Inside a laboratory valve, a thin plastic tube of 2 mm outside diameter joins two liners. It is 51.5 long over its two end flanges, each 0.2 thick. Behind each flange sits a rubber O-ring, 2 x 1, that must be held squeezed to 0.75 so that it presses the flange on to its seat with about 20 N.

Your piece surrounds the tube between the rings and takes that force from one to the other. Its ends enter round sockets 4.5 across. It goes on before the second flange is formed. The liquid stays inside the tube, but acid vapour may get round it. We need 1,000 a year.

The piece is a strut in the form of a tube. Its length follows from the stack: 51.5 less two flanges of 0.2 and two rings at 0.75 leaves 49.6. That length sets the squeeze, a quarter of each ring's cord, so the ends are faced after sawing.

The outside is 4 mm, the same as the ring's, with 0.25 to spare all round in the socket. The bore is 2.2 and slides over the tube. The end face then backs nearly the whole ring, and the ring cannot creep in beside the tube.

Under 20 N the section of 8.8 mm² sees 2.3 MPa, so strength decides nothing. I choose stainless 304 tube because it does not creep, as a plastic sleeve would under a lasting load. It stands the vapour of nitric acid. That of hydrochloric acid pits it in time, but the 0.9 wall has strength to spare, and the liquid stays inside the plastic tube.

The model, in CadQuery:

```python
"""Cross sleeve."""

import cadquery as cq

AXIS_X = 31.75
RING_GAP = 0.75
CROSS_D = 4
CROSS_BORE = 2.2
CROSS_SEAT = 6
TUBE_WALL = 0.2
CROSS_L = 2 * (AXIS_X - CROSS_SEAT)
CROSS_SLEEVE_L = CROSS_L - 2 * (TUBE_WALL + RING_GAP)
d = CROSS_D
bore = CROSS_BORE
length = CROSS_SLEEVE_L

result = cq.Workplane("XY").circle(d / 2).circle(bore / 2).extrude(length)
```
